- Holds the cells of a drone's lift-out battery. 8,000 a year.
- Datum: the middle of the pack, at the lid joint. Lengths run across the drone, widths along it.
- Cells: 176 long, 70 wide, 204 high, 5.1 kg. The width swells by 5.6 mm with age. Fuse and leads need 38 mm above them.
- End guides reach round the pack's corners. They leave it 190.6 × 92.6 mm at the joint, and lean 0.5° inward going down. The pack rests on them 12 mm below the joint, in slots 68 mm wide.
- It passes a frame opening 193 × 95 mm, and may reach 262 mm below the joint.
- A plug, 44 × 22 mm, hangs through beside the cells, centred 85 mm aft. Its 68 × 32 mm flange seals on the case.
- Lid screws, 2.9 mm thread-forming: 100 mm to each end, 26 mm fore and aft; and 43 mm to each side, 85 mm aft.
- Landing: 120 N on the rests. Washed daily; must resist fire.

Lithium cells call for a plastic that puts itself out, so the case is PC-ABS of V0 grade. It is moulded as one deep tub, since any seam below the lid could leak.

The tub is 190 × 92 mm at the rim, 246 mm deep and 2.4 mm in the wall. Its sides lean 0.5°, the same as the guides. This frees it from the mould, and in the drone it closes to 0.3 mm of play only as it comes home. At the bottom the inside is still 83 mm wide, which leaves 6.5 mm on each side of new cells for foam, and 3.7 mm once they have swollen.

Four blocks on the ends, 12 mm high, do two jobs: they take lid screws, and they are the feet on which the pack hangs in the guides. Each carries about 30 N in a hard landing.

A shelf 3 mm thick stands out aft at the rim, with a close opening for the plug and two more screw posts.

The part in CadQuery (millimetres):

```python
"""Battery case. It hangs in the guides by the four screw bosses at its ends.

x runs aft and y across the drone, from the middle of the pack; z runs up from the ground, and the lid joint is at z = 298.
"""

import math
import cadquery as cq

DRAFT = 1
PILOT = 2.4  # for 2.9 thread-forming screws


def both(points):
    """The points and their mirror images in y, in order round the outline."""
    return [*points, *[(x, -y) for x, y in reversed(points)]]


def slope(angle):
    return math.tan(math.radians(angle))


TAIL_X = 265
BATTERY_X = 180
BATTERY_L = 92
BATTERY_W = 190
BATTERY_Z = 52
BATTERY_RIM = 298
PLUG_X = TAIL_X - BATTERY_X
PLUG_BODY = (22, 44)
BATTERY_SCREWS, BATTERY_REST = both([(-26, 100), (26, 100), (PLUG_X, 43)]), 286
BATTERY_FLANGE = (106, 48)


def pad(length, width, z0, z1, radius, draft, inset=0):
    """A block with rounded corners from z0 to z1; it narrows on the way by the draft."""

    def section(z):
        step = inset + abs(z - z0) * slope(draft)
        return (
            cq.Sketch()
            .rect(length - 2 * step, width - 2 * step)
            .vertices()
            .fillet(radius - step)
            .moved(cq.Location((0, 0, z)))
        )

    return cq.Workplane("XY").placeSketch(section(z0), section(z1)).loft(ruled=True)


def cove(x, z, draft, radius, half):
    """Rounds the corner under a shelf at z, which stands off a drafted wall at x toward +x."""
    reach = radius * math.tan(math.radians(90 - draft) / 2)
    lean = math.radians(draft)
    return (
        cq.Workplane("XZ")
        .moveTo(x + 2 * radius, z)
        .lineTo(x + reach, z)
        .tangentArcPoint((x - reach * math.sin(lean), z - reach * math.cos(lean)), relative=False)
        .lineTo(x - 2 * radius * slope(draft), z - 2 * radius)
        .lineTo(x - 1, z + 1)
        .close()
        .extrude(half, both=True)
    )


def cones(points, d0, d1, z0, z1):
    """Round bosses or holes, of diameter d0 at z0 and d1 at z1."""
    cone = cq.Solid.makeCone(d0 / 2, d1 / 2, z1 - z0, cq.Vector(0, 0, z0), cq.Vector(0, 0, 1))
    return cq.Workplane("XY").pushPoints(points).eachpoint(cone)


BATTERY_WALL = 2.4

case = pad(BATTERY_L, BATTERY_W, BATTERY_RIM, BATTERY_Z, 8, 0.5).faces("<Z").edges().fillet(3)

# plug flange
flange_l = BATTERY_FLANGE[0] - (BATTERY_L / 2 - 10)
flange = pad(flange_l, 2 * BATTERY_FLANGE[1], BATTERY_RIM, BATTERY_RIM - 3, 8, DRAFT)
case = case.union(flange.translate((BATTERY_FLANGE[0] - flange_l / 2, 0, 0)))
case = case.union(
    cove(BATTERY_L / 2 - 3 * slope(0.5), BATTERY_RIM - 3, 0.5, BATTERY_WALL / 2, BATTERY_FLANGE[1] - 0.5)
)

# screw bosses
boss = pad(7.4, 12, BATTERY_RIM, BATTERY_REST, 3, DRAFT)
for x, y in BATTERY_SCREWS:
    if x < PLUG_X:
        case = case.union(boss.translate((x, y - math.copysign(2, y), 0)))
    else:
        narrow = 7 - 2 * (BATTERY_RIM - BATTERY_REST) * slope(DRAFT)
        case = case.union(cones([(x, y)], narrow, 7, BATTERY_REST, BATTERY_RIM))

# room for the pack
room = (
    pad(BATTERY_L, BATTERY_W, BATTERY_RIM, BATTERY_Z + BATTERY_WALL, 8, 0.5, BATTERY_WALL)
    .faces("<Z")
    .edges()
    .fillet(BATTERY_WALL / 2)
)
case = case.cut(room)

# plug opening and screw holes
plug = pad(*PLUG_BODY, BATTERY_RIM, BATTERY_RIM - 3, 2, -DRAFT, -0.2)
case = case.cut(plug.translate((PLUG_X, 0, 0)))
pilot = PILOT - 0.1
depth = BATTERY_RIM - (BATTERY_REST + 2)
case = case.cut(
    cones(BATTERY_SCREWS, pilot, pilot + 2 * depth * slope(0.5), BATTERY_REST + 2, BATTERY_RIM)
)

result = case
```
